Two small loudspeakers sit behind a painted steel wall in an indoor kiosk, and each needs a ring that sends its sound out through the grille instead of into the case, without buzzing. From the speaker's centre, the grille's holes reach out to 18.4 mm radius, the front ring that bears on the seal runs from 46 to 51 mm diameter, the frame is 52 mm square, and four M3 studs on a 42 × 42 mm pattern have welded flanges 4.5 mm across. The nuts leave a gap of 2.8 mm between ring and wall. That makes 2,400 a year.

Soft closed-cell foam both seals and damps here, where open cells would still let air through, and it takes up the unevenness of paint. I start at 4 mm thick, so the 2.8 mm gap squeezes it by 30%: enough to seal, without the nuts having to pull the wall out of shape.

The middle hole is 46 mm, the same as the inside of the speaker's ring. A smaller one would put foam in front of the moving cone, and a larger one would waste sealing width. The grille's holes all lie well inside it.

The stud holes are 5 mm, to pass the welded flanges. If the foam lay on those, it would stand off the wall at each corner. I make the outside 62 mm square instead of the frame's 52, which leaves 7.5 mm of foam beyond each stud hole where 2.5 mm could tear as it is pushed on. A steel-rule die cuts outline and holes in one stroke.

CAD program (build123d, mm):

```python
"""Speaker gasket."""

from build123d import *

SPEAKER_GASKET_T = 4
SPEAKER_FRAME_PITCH = 42  # between the screw holes, both ways


def grid(dx, dy, about=(0, 0)):
    return [(about[0] + i * dx / 2, about[1] + j * dy / 2) for i in (-1, 1) for j in (-1, 1)]


def drill(places, d, depth=None):
    """Holes in the piece under construction."""
    with Locations(*places):
        Hole(d / 2, depth)


with BuildPart() as gasket:
    with BuildSketch():
        RectangleRounded(62, 62, 6)
    extrude(amount=SPEAKER_GASKET_T)
    drill([(0, 0)], 46)
    drill(grid(SPEAKER_FRAME_PITCH, SPEAKER_FRAME_PITCH), 5)

result = gasket.part
```
